- Guides the height-adjustable rear leg of a hand-held instrument.
- Datum: mounting face x = 0, middle y = 0, bottom z = 0 (mm).
- Leg: two rods of 2.9 diameter, 26 long, at x 4.5, y ±17.5, joined by a foot that closes against the bottom. It comes down 18.
- An M3 thumbscrew from the rear clamps the rod at y 17.5, at z 5.5.
- Mounting: a vertical pad, y ±16, z 4 to 32. It has M3 inserts, 3 deep, at y ±10, z 18, for cap screws 8 long with heads 5.5 x 3.
- Load: 10 N upwards on the foot, at any height.
- Handled with oily fingers.
- 1,500 a year.

Guides, screws and clamp all fit a plain block of 9 x 42 mm, 33.5 mm high, so I saw it from a 6063 profile, bore it from both ends and anodise it black. The profile brings its rounded corners with it, and a small lip along one edge. The square mouths and the nick in the top, 3 mm deep, have to be milled with a 1.8 mm cutter. They start at z 30.5 and the rods end at z 26 at the highest, so they guide nothing and can be left out.

The rods run in 3.0 mm reamed holes. These are 21 mm long from the bottom; above that they open to 3.2 mm, since a small reamer should not have to go deeper than it must. With the leg fully down, 8 mm of rod is still guided, and the clamp at z 5.5 still meets it.

The thumbscrew has 3 mm of thread, six turns, between the rear face and the rod's hole.

The mounting screws are sunk 4 mm, so their heads lie below the surface. That leaves 5 mm under each head and puts 3 mm of screw into the insert.

CAD program (FreeCAD, mm):

```python
"""Leg bracket. Here x = 0 is the middle of the block, so the mounting face lies at x = -4.5."""

import FreeCAD as App
import Part
from FreeCAD import Vector

BRACKET = (9, 42, 33.5)
LIP = (2, 1.5)
LEG_YS, LEG_BORE, LEG_GUIDE, LEG_CLEAR = (-17.5, 17.5), 3, 21, 3.2
MOUTH, MOUTH_DEPTH, NICK_AT, NICK = 3.4, 3, (1.5, -18.4), (3.6, 2)
MOUTH_R = 0.9  # left by the cutter
BRACKET_SCREWS = [(y, 18) for y in (-10, 10)]
SCREW_SINK = 4
THUMB_Z = 5.5


def holes(shape, way, points, d, depth):
    """Sinks holes into the face that looks along a way."""
    return shape.cut([Part.makeCylinder(d / 2, depth, Vector(*point) - way * depth, way) for point in points])


def round_uprights(prism, r):
    """Rounds the upright edges of a prism."""
    uprights = [e for e in prism.Edges if abs(e.Vertexes[0].Z - e.Vertexes[-1].Z) > 0.001]
    return prism.makeFillet(r, uprights)


def bracket_blank():
    """The leg bracket's profile, with a lip on its far side, at full height."""
    x, y = BRACKET[0] / 2, BRACKET[1] / 2
    points = [(-x, -y), (x, -y), (x, y), (LIP[0] - x, y), (LIP[0] - x, y + LIP[1]), (-x, y + LIP[1])]
    section = Part.Face(Part.makePolygon([Vector(*p, 0) for p in points + points[:1]]))
    return round_uprights(section.extrude(Vector(0, 0, BRACKET[2])), 0.5)


def pocket(at, length, width):
    """The room of a rounded pocket in the bracket's top."""
    corner = Vector(at[0] - length / 2, at[1] - width / 2, BRACKET[2] - MOUTH_DEPTH)
    return round_uprights(Part.makeBox(length, width, MOUTH_DEPTH, corner), MOUTH_R)


X, Z = Vector(1, 0, 0), Vector(0, 0, 1)

bracket = bracket_blank()
bracket = holes(bracket, -Z, [(0, y, 0) for y in LEG_YS], LEG_BORE, LEG_GUIDE)
bracket = holes(bracket, Z, [(0, y, BRACKET[2]) for y in LEG_YS], LEG_CLEAR, BRACKET[2] - LEG_GUIDE)
for y in LEG_YS:
    bracket = bracket.cut(pocket((0, y), MOUTH, MOUTH))
bracket = bracket.cut(pocket(NICK_AT, *NICK)).removeSplitter()
for d, depth in ((3.4, BRACKET[0]), (6, SCREW_SINK)):
    bracket = holes(bracket, X, [(BRACKET[0] / 2, y, z) for y, z in BRACKET_SCREWS], d, depth)
bracket = holes(bracket, X, [(BRACKET[0] / 2, LEG_YS[1], THUMB_Z)], 3, BRACKET[0] / 2)

result = bracket
Part.show(result)
```
